- One of six legs under the welded bed of a CNC router. The bed must stay still while a gantry accelerates on top of it.
- Heights from the floor: the foot plate's top is at 70, the underside of the bed's side member at 545. The side member is 200 wide with 10 mm walls.
- The foot plate is 144 along the bed and 275 across. It reaches 65 past the leg's outer face and stands there on one levelling screw, 134 from the leg's middle. Two gussets, 8 thick, join it to the leg's sides over their outer 70.
- On the leg's inner face a cross tube, 120 wide and 80 high, stands on the foot plate's level. Lengthwise tubes, 100 square, meet it at height 228.
- Worst load: 10 kN down, with 0.85 kN along the bed at the top.
- Indoors, wood dust.
- 1800 a year.

Strength is no issue here; sway is. I take S235 hollow section, 120 x 200 x 10, sawn to 475 to fill the height between plate and side member. The 200 side lies across the bed, so the leg's walls stand under those of the side member. The side member's corners are rounded by 20, so above these two walls a gap opens from 3 at the inside to 20 at the outside, and the weld must fill it. The 120 side matches the cross tube and fits the foot plate with 12 to spare on each side for the weld, or 4 outside the gussets.

Treated as a free post, it sways 850 x 475³ / (3 x 210,000 x 12.9e6) = 0.01 mm at the top. The 10 kN presses with under 2 MPa. As the levelling screw stands 134 off the leg's middle, it also bends the leg, with up to 10,000 x 134 / 289,000 = 4.6 MPa. S235 bears both easily.

Both ends are sawn square and broken by 0.3. A 12 mm hole, 60 below the top, keeps the tube from being sealed once both ends are welded. The leg is painted with the bed.

CAD program (build123d, mm):

```python
"""Leg, upright along z. The origin is its middle, 307.5 above the floor; x runs along the bed, and +y is the leg's inner face."""

from build123d import *

EDGE_BREAK = 0.3  # the sawn ends are dressed at the bench
SIDE_TUBE = (200, 160, 10)
LEG_TUBE = (120, 200, 10)
DECK_Z = 705
FOOT_Z = 50
FOOT_T = 20
LEG_Z = FOOT_Z + FOOT_T
LEG_L = DECK_Z - SIDE_TUBE[1] - LEG_Z
VENT_D = 12
UP = Plane.XY
FAR = Plane(x_dir=(-1, 0, 0), z_dir=(0, 1, 0), origin=(0, 0, 0))
HANGING = (Align.CENTER, Align.CENTER, Align.MAX)


def at(x=0, y=0, z=0, facing=UP):
    return Location(Plane(origin=(x, y, z), x_dir=facing.x_dir, z_dir=facing.z_dir))


def drill(d, depth, places):
    with Locations(*places):
        Cylinder(d / 2, depth, align=HANGING, mode=Mode.SUBTRACT)


def tube(section, length, plane=Plane.XY):
    """Cold-formed hollow section (EN 10219), centred on the plane."""
    w, h, wall = section
    with BuildSketch(plane.offset(-length / 2)) as ring:
        RectangleRounded(w, h, 2 * wall)
        RectangleRounded(w - 2 * wall, h - 2 * wall, wall, mode=Mode.SUBTRACT)
    extrude(ring.sketch, amount=length)


with BuildPart() as leg:
    tube(LEG_TUBE, LEG_L)
    chamfer(leg.faces().filter_by(Axis.Z).edges(), EDGE_BREAK)
    drill(VENT_D, LEG_TUBE[2], [at(0, LEG_TUBE[1] / 2, LEG_L / 2 - 60, FAR)])  # vent

result = leg.part
```
